- Carries the moving contact of one isolator pole and insulates it from an earthed steel shaft, 6 square, that turns all poles. Up to 1,100 V, 26 A.
- Datum: shaft axis, mid-plane of the fixed contacts, mm.
- Fixed contacts: 1.21 thick, 8 wide, tips 13 from the axis.
- Moving contact: two sprung leaves 0.5 thick, one on each side, with arms 8 wide and a ring 22.4 outside and 13.8 inside. Two 1.4 rivets at 18.1 pitch join them; a slot 18.2 x 3.1 in each can be driven. They must pinch the fixed contacts by their own spring force.
- Deck: chamber from -4.4 to 5.6, then a 2 thick web with a 12 hole below. Poles repeat every 12.
- Load: 5 N m if one pole has welded.
- Ten per inverter, 200,000 a year.

The shaft is earthed and runs through the middle of live leaves, so surface distance shapes this part. A sleeve of 10.4 diameter reaches 5 into the next rotor's bore. From leaf to shaft the path is then about 4.5 up the hub, 1.5 across, 5 down the nest and 1 under its tip: 12 in all. Plain hubs butted together would lose the 5.

Flame-retardant PBT with glass is injection moulded, parted at the web.

The web between the leaves is 0.9 thick, less than the 1.21 contact. The contact therefore lifts the arms off the plastic, and the pressure is metal on metal.

A key 18 x 3 and 2 high on each face drives the leaves along with the rivets. A rim screen, 25.4 across and 3.5 high on each face, stands between the leaves' ring and the fixed contacts, open only where the arms pass. A journal of 11.7 runs in the deck's web, with 0.15 of play at each end of the chamber.

The part in FreeCAD (millimetres):

```python
"""Switch rotor. Slides onto the pole shaft, which its sleeve, nested in the rotor before it, keeps 12 from the leaves.

Key, screen and rivets drive the leaves, with 60 MPa at 5 N m. The screen keeps their rings 8 from each fixed contact."""

import math
import FreeCAD as App
import Part
from FreeCAD import Vector

SIDES = (-1, 1)


def grid(xs, ys):
    return [(x, y) for y in ys for x in xs]


def row(middle, pitch, count):
    return [middle + pitch * (k - (count - 1) / 2) for k in range(count)]


DRAFT = 1
LEAST_DRAFT = 0.5
TIGHT_R = 0.5
SHAFT_PLAY = 0.1
END_PLAY = 0.2
SLIDE_PLAY = 0.3
DECK_H = 12
DECK_WEB = 2
ARC_ROOM = 38
JOURNAL_D = 12
POLE_SHAFT = 6
POLE_PLAY = 0.05
CONTACT_T = 1.21
CONTACT_W = 8
LEAF_RING = 22.4
ROTOR_D, ROTOR_WEB, ROTOR_PLAY, HUB_D, SCREEN_H = 25.4, 0.9, 0.15, 13.6, 4
ROTOR_SLEEVE, ROTOR_KEY = (10.4, 5), (18, 3, 2.5)  # diameter and length; length, width and height
ROTOR_BOTTOM, ROTOR_TOP = row(CONTACT_T / 2, DECK_H - DECK_WEB - 2 * ROTOR_PLAY, 2)  # each rotor is located in its own chamber
LEAF_RIVETS = grid([0], row(0, 18.1, 2))
LEAF_RIVET_D = 1.4


def lean(amount, angle):
    return abs(amount) * math.tan(math.radians(angle))


def rounded_rectangle(width, height, radius, z):
    arcs = []
    for k, (x, y) in enumerate([(1, 1), (-1, 1), (-1, -1), (1, -1)]):
        center = Vector(x * (width / 2 - radius), y * (height / 2 - radius), z)
        circle = Part.Circle(center, Vector(0, 0, 1), radius)
        arcs.append(Part.ArcOfCircle(circle, k * math.pi / 2, (k + 1) * math.pi / 2))
    edges = []
    for k, arc in enumerate(arcs):
        edges.append(arc.toShape())
        edges.append(Part.LineSegment(arc.EndPoint, arcs[(k + 1) % 4].StartPoint).toShape())
    return Part.Wire(edges)


def drafted_round(diameter, z, amount, angle=DRAFT):
    """A round prism whose wall leans inward as it leaves level z; outward if the angle is negative."""
    radius = diameter / 2
    return Part.makeCone(radius, radius - lean(amount, angle), abs(amount), Vector(0, 0, z), Vector(0, 0, amount))


def drafted_block(width, height, radius, z, amount, angle=DRAFT):
    """A rounded block whose walls lean inward as they leave level z; outward if the angle is negative."""
    inset = lean(amount, angle)
    start = rounded_rectangle(width, height, radius, z)
    end = rounded_rectangle(width - 2 * inset, height - 2 * inset, radius - inset, z + amount)
    return Part.makeLoft([start, end], True, True)


def drafted_screen(z, amount):
    """Two arcs of a ring, with gaps for the leaves' arms."""
    ring = drafted_round(ROTOR_D, z, amount).cut(drafted_round(LEAF_RING + 2 * SLIDE_PLAY, z, amount, -DRAFT))
    near = (CONTACT_W + END_PLAY) / 2
    far = near + lean(amount, DRAFT)
    x = -ARC_ROOM / 2
    profile = Part.makePolygon([
        Vector(x, -near, z),
        Vector(x, near, z),
        Vector(x, far, z + amount),
        Vector(x, -far, z + amount),
        Vector(x, -near, z),
    ])
    return ring.cut(Part.Face(profile).extrude(Vector(ARC_ROOM, 0, 0)))


foot, (sleeve, lap) = ROTOR_BOTTOM - DECK_WEB, ROTOR_SLEEVE

web = Part.makeCylinder(ROTOR_D / 2, ROTOR_WEB, Vector(0, 0, -ROTOR_WEB / 2))
pieces = []
for side, end in zip(SIDES, (ROTOR_BOTTOM, ROTOR_TOP)):
    pieces.append(drafted_round(HUB_D, 0, end, LEAST_DRAFT))
    pieces.append(drafted_screen(side * ROTOR_WEB / 2, side * (SCREEN_H - ROTOR_WEB / 2)))
    pieces.append(drafted_block(*ROTOR_KEY[:2], TIGHT_R, 0, side * ROTOR_KEY[2]))
pieces.append(Part.makeCylinder((JOURNAL_D - SLIDE_PLAY) / 2, DECK_WEB, Vector(0, 0, foot)))
pieces.append(drafted_round(sleeve, foot, -lap, LEAST_DRAFT))
rotor = web.multiFuse(pieces).removeSplitter()

# root of the sleeve
root = [e for e in rotor.Edges if abs(e.CenterOfMass.z - foot) < 1e-3 and e.Curve.Radius < sleeve / 2 + 0.01]
rotor = rotor.makeFillet(2 * ROTOR_PLAY, root)

# socket for the sleeve of the next rotor
floor = ROTOR_TOP - lap
rotor = rotor.cut(drafted_round(sleeve + END_PLAY, ROTOR_TOP, -lap, LEAST_DRAFT))
rotor = rotor.makeFillet(2 * ROTOR_PLAY, [e for e in rotor.Edges if abs(e.CenterOfMass.z - floor) < 1e-3])

# pole shaft and rivets
shaft = POLE_SHAFT + POLE_PLAY
rotor = rotor.cut(drafted_block(shaft, shaft, TIGHT_R, floor, -DECK_H, -LEAST_DRAFT))
for x, y in LEAF_RIVETS:
    rotor = rotor.cut(Part.makeCylinder((LEAF_RIVET_D + SHAFT_PLAY) / 2, 2 * ROTOR_WEB, Vector(x, y, -ROTOR_WEB)))

result = rotor
Part.show(result)
```
